The foot closes the lower end of a column that hangs in a water tank, and holds the bottom pulley of a lifting belt. It is always wet, and we need 100 a year.

Take the column's axis and lower end as zero. The column is a tube, 17.95 outside and 12 inside. The pulley is 15 wide over its hub, with 19 mm flanges; it is centred on the column from side to side, 22.7 behind it and 8 up. Its 6 mm shaft runs on towards the other column in acetal bushes, 9 outside, whose 1.5 mm flanges face the pulley. A 10 mm tie rod, with an M5 thread in its end, arrives from the inboard side 43 behind and 6 up, and stops 8 short of the axis. The belt pulls up with about 90 N. The tank's floor comes within 3 below zero, its wall within 16 outboard. The beam descends to 17 in use and can run on to 15.5, where it lands on a 1.5 mm rubber ring that lies on the foot.

Everything here has to fit in a flat space, so the foot is a block 28 wide, 67 long and 16 high, milled from 316 flat bar. It reaches from 2 below the column's end to 14 above.

The column stands 14 deep in an 18 mm bore and rests on a ledge, so the belt's pull presses the two together. An M5 screw from the front locks it, and a 10 mm hole lets the tube drain.

The pulley drops into a slot 18.6 × 24, cut right through because the flanges are taller than the block. That leaves a 4.7 mm wall at each side for the bushes. 90 N over two seats of 9 × 4.7 is about 1 MPa. Both seats are reamed in line.

The tie rod enters a 6 mm deep socket, and its screw head is sunk from outside, away from the tank's wall.

The model, in CadQuery:

```python
"""Right foot. Its origin lies on the column's axis at the block's underside, 2 below the column's end; +x is outboard, +y to the rear."""

import cadquery as cq

pulley_span = (-4.5, 10.5)
lift_back = 0.8
lift_r = 7.9
column_bore = 18
shaft_seat = 9
thrust_t = 1.5
column_z = (20, 590)
slider_d = 28
z_belt_y = slider_d / 2 + lift_r + lift_back
pulley_room = (16, 24)
foot_z, foot_w, foot_y, foot_h, low_shaft_h, tie_y, tie_d, tie_socket = 18, 28, (-15, 52), 16, 10, 43, 10, 6
CLEAR = {2.5: 2.9, 3: 3.4, 4: 4.5, 5: 5.5}

foot_room = pulley_span[1] - pulley_span[0] + 2 * thrust_t + 0.6

pulley_pocket = (
    cq.Workplane("XY", origin=(0, z_belt_y, 0))
    .box(foot_room, pulley_room[1], foot_h, centered=(True, True, False))
    .edges("|Z")
    .fillet(3.5)
)

result = (
    cq.Workplane("XY", origin=(0, sum(foot_y) / 2, 0))
    .box(foot_w, foot_y[1] - foot_y[0], foot_h, centered=(True, True, False))
    .edges("|Z")
    .fillet(3)
    .faces(">Z")
    .workplane(origin=(0, 0, 0))
    .cskHole(column_bore, column_bore + 2 * 0.5, 90, depth=foot_z + foot_h - column_z[0])
    .faces("<Z")
    .workplane(origin=(0, 0, 0))
    .hole(10, foot_h)  # the column drains here
    .cut(pulley_pocket)
    .faces("<X")
    .workplane(origin=(0, z_belt_y, low_shaft_h))
    .hole(shaft_seat)
    .faces("<X")
    .workplane(origin=(0, tie_y, foot_h / 2))
    .cskHole(tie_d + 0.1, tie_d + 0.1 + 2 * 0.4, 90, depth=tie_socket)
    .faces(">X")
    .workplane(origin=(0, tie_y, foot_h / 2))
    .cboreHole(CLEAR[5], 2 * 5, tie_socket)
    .faces("<Y")
    .workplane(origin=(0, 0, low_shaft_h))
    .hole(5, -foot_y[0])
)
```
